An operator must see through a small window whether a breaker's closing springs are charged. The indicator rides on a latch that turns with the cam shaft.
- Datum: shaft axis and the latch's side face.
- Fixing: two M4 threads in that face, 32 mm from the axis and 10 mm apart.
- A 50 mm hub rises from the same face round the shaft.
- The window is 20 mm wide along the shaft and 11 mm high. Its middle lies 7 mm from the latch's face. When charged, the indicator must fill its height, with a few degrees to spare.
- Room: a sliding bar passes 16 mm from the latch's face. A parallel 16 mm shaft stands 71.7 mm from the axis.
- It carries only its own inertia, as the shaft spins at each closing.
- 500 a year.

The window looks toward the shaft, so the visible face has to lie square to the radius, while the screws sit in a face square to the shaft. One fold in a strip of 1.5 mm DC01 does both.

The foot starts 27 mm from the axis, 2 mm clear of the hub, and has two 4.5 mm holes. The lip stands at a radius of 60 mm. Its corners sweep 60.8 mm, and the neighbouring shaft begins at 63.7. The lip is 14 mm long, centred on the window and 2 mm short of the bar.

It is 20 mm wide round the shaft against a window of 11, so it still fills the height with the shaft about 4° off. Yellow paint makes it stand out. Being thin, it weighs only about 10 g, which two M4 screws hold easily.

The model, in CadQuery:

```python
"""Charge flag."""

import cadquery as cq

SIDES = (-1, 1)
CLEAR = {3: 3.4, 4: 4.5, 5: 5.5, 6: 6.6, 8: 9, 10: 11, 12: 13.5, 16: 17.5}  # ISO 273
HUB_W = 14
FLAG_R = 60
FLAG_W = 20
FLAG_T = 1.5
FLAG_SCREWS = [(32, side * 5) for side in SIDES]
READY_D = 50

t, foot = FLAG_T, READY_D / 2 + 2
flag = (
    cq.Workplane("XZ")
    .moveTo(foot, 0)
    .lineTo(FLAG_R - 2 * t, 0)
    .tangentArcPoint((FLAG_R, 2 * t), relative=False)
    .lineTo(FLAG_R, HUB_W)
    .lineTo(FLAG_R - t, HUB_W)
    .lineTo(FLAG_R - t, 2 * t)
    .tangentArcPoint((FLAG_R - 2 * t, t), relative=False)
    .lineTo(foot, t)
    .close()
    .extrude(FLAG_W / 2, both=True)
    .copyWorkplane(cq.Workplane("XY"))
    .pushPoints(FLAG_SCREWS)
    .circle(CLEAR[4] / 2)
    .cutBlind(t)
)

result = flag
```
